- Job: locks a mitre saw's turntable at set angles, lets go when a finger lifts it, and props the saw if it tips forward.
- Datum: distances forward from the turntable's axis, heights from the bench.
- Hinge: an M5 screw, 208 forward and 50 up, between two lugs 34.5 mm apart.
- Notches: in the base's rim, whose outer radius is 183 and underside 20 up. They are 10 mm wide at the bottom, narrow by 8 degrees a side, and are open from below and in front.
- Spring: 8 mm outside, 6.2 mm inside, 12 mm long as fitted. It pushes down from a seat 233 forward and 53 up.
- A hand knob lies above from 252 forward, with its underside 43 up.
- At most 15 degrees of lift may free the turntable.
- Normally clear of the bench by 2 mm or more. When tipped it takes up to 490 N: the saw's weight and 300 N of leaning.
- 4,000 a year.

Finger tab, tooth, hinge and prop make one moulding in glass-filled nylon, parted on its middle plane.

The tooth is 10 mm wide and tapered by 8 degrees a side like the notch, so the spring wedges it home and takes up the play. It lies behind and below the hinge. When the front is pushed down, the tooth moves up and inward. Lifting the tab by 11 degrees draws its inner end past the 183 mm rim and below the rim's underside.

The tab is 28 mm wide and 4 mm thick and slopes down until its underside is 23 mm above the bench, which leaves room for a finger under the knob. A 5 mm peg centres the spring.

The prop is a heel under the hinge, 5 mm clear of the bench at rest. Lifting the tab by 11 degrees swings its inner corner down to 2.4 mm, which keeps the 2 mm asked for. With only 4 mm at rest the corner would come down to 1.4 mm, 0.6 mm short. The heel is a box 33 mm wide with 3 mm walls, open on one side for the mould. Its 266 mm² of wall carry 490 N at a mean of under 2 MPa. The inner wall steps 8 mm sideways below the hinge. There its third of the load, 163 N, bends a section 33 mm wide and 3 mm thick at about 26 MPa, still well below the roughly 100 MPa that moist glass-filled nylon bears.

The hinge bosses measure 34.3 mm across, close to the lugs. Their bore is moulded small and drilled to 5.1 mm for a true fit.

The part in CadQuery (millimetres):

```python
"""Detent lever."""

import math

import cadquery as cq

RIM_Z = 20
NOTCH_W = 10
NOTCH_Z = 35
NOTCH_TAPER = 8
DETENT_PIN = (-208, 50)
DETENT_SPRING = (-232.8, 41, 53)
EAR_X = (17, 22.5)
DETENT_HUB = EAR_X[0] + 0.15


def drawn_in(length, taper):
    """How far a drafted wall leans in over the length."""
    return length * math.tan(math.radians(taper))


def turned(plane, at, profile):
    """A profile of (x, radius) revolved about the line along x through (y, z)."""
    return cq.Workplane(plane, origin=(0, *at)).polyline(profile).close().revolve(360, (0, 0), (1, 0))


def bar(width, half, taper, *points):
    """A strip with round ends through the points. It narrows to each side of the parting."""
    r = width / 2
    tip = r - drawn_in(half, taper)
    round_end = [(-half, 0), (-half, tip), (0, r), (half, tip), (half, 0)]
    section = [(-half, -tip), (0, -r), (half, -tip), (half, tip), (0, r), (-half, tip)]
    strip = turned("XY", points[0], round_end)
    for a, b in zip(points, points[1:]):
        along = (0, b[0] - a[0], b[1] - a[1])
        plane = cq.Plane(origin=(0, *a), xDir=(1, 0, 0), normal=along)
        web = cq.Workplane(plane).polyline(section).close().extrude(math.dist(a, b))
        strip = strip.union(web).union(turned("XY", b, round_end))
    return strip


def detent_moulding():
    (y, z), half = DETENT_PIN, EAR_X[0] - 0.3

    # just clear of the bench; it lands if the saw tips forward
    heel = (
        cq.Workplane("YZ")
        .polyline([(y + 6, z), (-190.75, 20), (-200, 5), (-218, 5), (-219, 41), (y - 6, z)])
        .close()
        .extrude(half, taper=1)
    )
    toe = (
        cq.Workplane("YZ")
        .polyline([(-210, 34), (-188, 34), (-190, 5), (-210, 5)])
        .close()
        .extrude(half, taper=1)
    )

    # it wedges in the notch
    wedge = (
        cq.Workplane("XY", origin=(0, -182.5, RIM_Z - 0.1))
        .rect(NOTCH_W, 25)
        .extrude(NOTCH_Z - RIM_Z + 0.1, taper=NOTCH_TAPER)
    )
    tooth = (
        cq.Workplane("YZ", origin=(0, -184, RIM_Z + 2))
        .rect(12, 4)
        .extrude(NOTCH_W, taper=2)
        .intersect(wedge)
    )
    body = heel.union(toe).union(tooth).mirror("YZ", union=True)

    # the hub round the pin, with a raised face at each end
    hub_r = 13 / 2 - drawn_in(half, 1)
    face_r = 9 / 2 - drawn_in(DETENT_HUB - half, 3)
    hub = turned("XZ", DETENT_PIN, [
        (-DETENT_HUB, 0), (-DETENT_HUB, -face_r), (-half, -9 / 2), (-half, -hub_r),
        (0, -13 / 2),
        (half, -hub_r), (half, -9 / 2), (DETENT_HUB, -face_r), (DETENT_HUB, 0),
    ])
    arm = bar(4, 14, 1, (y - 8, z - 7), (-224, 39), (-237, 39), (-250, 31.5), (-268, 27), (-279, 25))
    body = body.union(hub).union(arm)

    outline = [(-191, 31), (-193, 8), (-215, 8), (-216, 40), (y - 4, z - 5), (y + 4.5, z - 5), (y + 9.5, 31)]
    pocket = (
        cq.Workplane("YZ", origin=(half, 0, 0))
        .placeSketch(cq.Sketch().polygon(outline + outline[:1]).vertices().fillet(1.2))
        .extrude(3 - 2 * half, taper=1)
    )
    body = body.cut(pocket)

    # spring seat
    seat = cq.Solid.makeCone(
        5 / 2, 5 / 2 - drawn_in(4.9, 5), 4.9,
        cq.Vector(0, DETENT_SPRING[0], DETENT_SPRING[1] - 1), cq.Vector(0, 0, 1),
    )
    return body.union(cq.Workplane(obj=seat))


blank = detent_moulding()  # drawn solid at the hinge; the mould's core leaves a 4.7 mm bore for the drill
bore = cq.Workplane("YZ", origin=(-DETENT_HUB - 1, *DETENT_PIN)).circle(5.1 / 2).extrude(35 + 1)

result = blank.cut(bore)
```
